This deck closes a pool boat's hull around a large hatch and carries its fittings. Six a year; splashed with fresh water. Datum: deck centre, x across, y along.

- Hull: 396 × 848 mm. Its screws, 4.2 mm, stand at x = ±188 (19, pitch 41.6), y = ±414 (8, pitch 43) and (±180, ±406), and scatter by 0.6.
- An acrylic hatch rim, outside 326 × 776 with corners of 75, is 22 wide and gets cemented on; inside it the deck is open.
- Hatch clamps turn on M4 screws at x = ±168.4 (4, pitch 207) and (±83, ±393.4).
- Two 15 mm wide rails at x = ±217.5, M3 screws at y = −350, −150 and 50.
- Four docking feet reach y = ±445; M4 screws at x = ±125 and ±175, y = ±433. Supports below take their loads.
- Three panel fittings, threads 16, 12 and 6 mm, open into the hull.
- Spare fixing points at 50 mm pitch.

Acrylic suits this deck because the rim is acrylic too and can be cemented to it, and because it hardly swells in water. At 6 mm the ring weighs about 1.4 kg; aluminium would weigh 3.2 kg.

The outline is 450 × 900 mm with 50 mm corners. The rails' outer faces then end flush with the sides, and the docking feet stand 5 mm inside the ends. The opening of 282 × 732 mm follows the rim's inner edge.

Hull screws get 5.5 mm holes, which allow 0.65 mm of scatter each way. The clamp pivots get close 4.2 mm holes, since the clamps must stay near the hatch's edge. Rail and foot holes belong to full rows at 50 mm pitch: 17 M3 holes along each side and 8 M4 holes across each end. Those that no rail or foot covers are the spare fixing points.

The 16 and 12 mm fittings use the room that the hatch's rounded corners leave free. Every cut goes straight through, so one set-up on a router makes the part.

CAD program (CadQuery, mm):

```python
"""Deck."""

import cadquery as cq

DECK_L, DECK_W, DECK_T, DECK_R = 900, 450, 6, 50
SIDE_ROW_X, SIDE_PITCH, SIDE_SCREWS = 188, 41.6, 19
END_ROW_Y, END_PITCH, END_SCREWS = 414, 43, 8
CORNER_SCREW = (180, 406)
ACCESSORY_PITCH, ACCESSORY_Y = 50, 433
M3_CLEAR = 3.4
M4_CLEAR = 4.5
M4_CLOSE = 4.2
DECK_SCREW_HOLE = 5.5
STOP_SWITCH_AT, STOP_SWITCH_HOLE = (168, -367), 16.2
MAIN_SWITCH_AT, MAIN_SWITCH_HOLE = (-172, -272), 6.2
VENT_AT, VENT_HOLE = (-140, -392), 12.2  # it passes the 0.14 l/min of a hold that warms 20 K in 10 minutes at 0.25 kPa
HATCH_L = 776
HATCH_W = 326
HATCH_R = 75
RIM_W = 22
CLAMP_POST_D = 10
CLAMP_PITCH, CLAMP_END_X, CLAMP_OFF = 207, 83, CLAMP_POST_D / 2 + 0.4
BEAM = 15
RAIL_X = (DECK_W - BEAM) / 2
BOTH = (-1, 1)


def row(pitch, count):
    return [pitch * (k - (count - 1) / 2) for k in range(count)]


def hatch_outline(inset):
    """Width, length and corner radius at a distance inside the hatch's edge."""
    return HATCH_W - 2 * inset, HATCH_L - 2 * inset, HATCH_R - inset


def rounded_plate(width, length, radius):
    return cq.Workplane("XY").rect(width, length).extrude(-DECK_T).edges("|Z").fillet(radius)


DECK_SCREWS = [
    *[(s * SIDE_ROW_X, y) for s in BOTH for y in row(SIDE_PITCH, SIDE_SCREWS)],
    *[(x, s * END_ROW_Y) for s in BOTH for x in row(END_PITCH, END_SCREWS)],
    *[(s * CORNER_SCREW[0], t * CORNER_SCREW[1]) for s in BOTH for t in BOTH],
]
SIDE_HOLES = [(s * RAIL_X, y) for s in BOTH for y in row(ACCESSORY_PITCH, 17)]
END_HOLES = [(x, s * ACCESSORY_Y) for s in BOTH for x in row(ACCESSORY_PITCH, 8)]
CLAMP_PIVOTS = [
    *[(s * (HATCH_W / 2 + CLAMP_OFF), y) for s in BOTH for y in row(CLAMP_PITCH, 4)],
    *[(t * CLAMP_END_X, s * (HATCH_L / 2 + CLAMP_OFF)) for s in BOTH for t in BOTH],
]

deck = rounded_plate(DECK_W, DECK_L, DECK_R).cut(rounded_plate(*hatch_outline(RIM_W)))
for d, places in (
    (DECK_SCREW_HOLE, DECK_SCREWS), (M4_CLEAR, END_HOLES), (M4_CLOSE, CLAMP_PIVOTS),
    (M3_CLEAR, SIDE_HOLES), (STOP_SWITCH_HOLE, [STOP_SWITCH_AT]), (MAIN_SWITCH_HOLE, [MAIN_SWITCH_AT]), (VENT_HOLE, [VENT_AT]),
):
    deck = deck.cut(cq.Workplane("XY").pushPoints(places).circle(d / 2).extrude(-DECK_T))

result = deck
```
